- A plastic wheel arm swings through 19° on this part, which also stops it from coming off sideways.
- Datum: the floor of a counterbore in a servo's cover, 4.8 mm across and 2 mm deep; z points outward.
- An M2.5 screw passes through the part into the servo. Its head is 4.5 mm across and 2.5 mm high.
- The arm occupies z = 2.2 to 14. Its bore is 4.8 mm up to z = 10, then opens at 45° to 6.5 mm.
- The screw head may not stand beyond z = 14.
- The arm must stay free when the screw is tight, with little side play.
- Load: 19 N sideways at the tyre, 31 mm ahead of the pivot and 23 mm below it.
- Indoors, dry, without regular oiling. 40 a year.

If the screw clamped the arm itself, the arm would bind. So the screw clamps this bush against the cover, and the arm turns round it.

The shank is 4.72 mm across, 0.08 mm under both the counterbore and the arm's bore, and its 2.6 mm bore fits the screw closely. A 45° cone starts at z = 10.2, 0.2 mm beyond the start of the arm's own cone, and ends in a 6 mm flange. That keeps the arm on and leaves it end play. The whole bush is 11.5 mm long, so the 2.5 mm screw head finishes level with the arm's outer face at z = 14.

Brass C360 runs dry against plastic and cuts cleanly. The bush is turned from bar with the shank outward, and a 0.2 mm chamfer at its foot helps it into the counterbore.

CAD program (build123d, mm):

```python
"""Pivot bush. Stands in the counterbore of a cover screw, which a longer one replaces; its conical flange keeps the arm on."""

from build123d import *

SERVO_T = 34
SERVO_FACE = SERVO_T / 2
CORNER_BORE, CORNER_SINK = 4.8, 2  # each cover has four screws, which pass it in plain holes and bite in the middle case
END_PLAY = 0.2
PIVOT_D = CORNER_BORE
PIVOT_PLAY = 0.08
PIVOT_SHOULDER = 25
BUSH_FLANGE_D, BUSH_FLANGE_T, BUSH_BORE, EDGE = 6, 1.3, 2.6, 0.2
BUSH_CONE = (BUSH_FLANGE_D - PIVOT_D + PIVOT_PLAY) / 2
BUSH_FOOT = SERVO_FACE - CORNER_SINK
BUSH_L = PIVOT_SHOULDER + END_PLAY + BUSH_FLANGE_T - BUSH_FOOT

shank, under = (PIVOT_D - PIVOT_PLAY) / 2, BUSH_L - BUSH_FLANGE_T
with BuildPart() as bush:
    with BuildSketch(Plane.XZ):
        Polygon((BUSH_BORE / 2, 0), (shank - EDGE, 0), (shank, EDGE), (shank, under), (BUSH_FLANGE_D / 2, under + BUSH_CONE),
                (BUSH_FLANGE_D / 2, BUSH_L), (BUSH_BORE / 2, BUSH_L), align=None)
    revolve(axis=Axis.Z)

result = bush.part
```
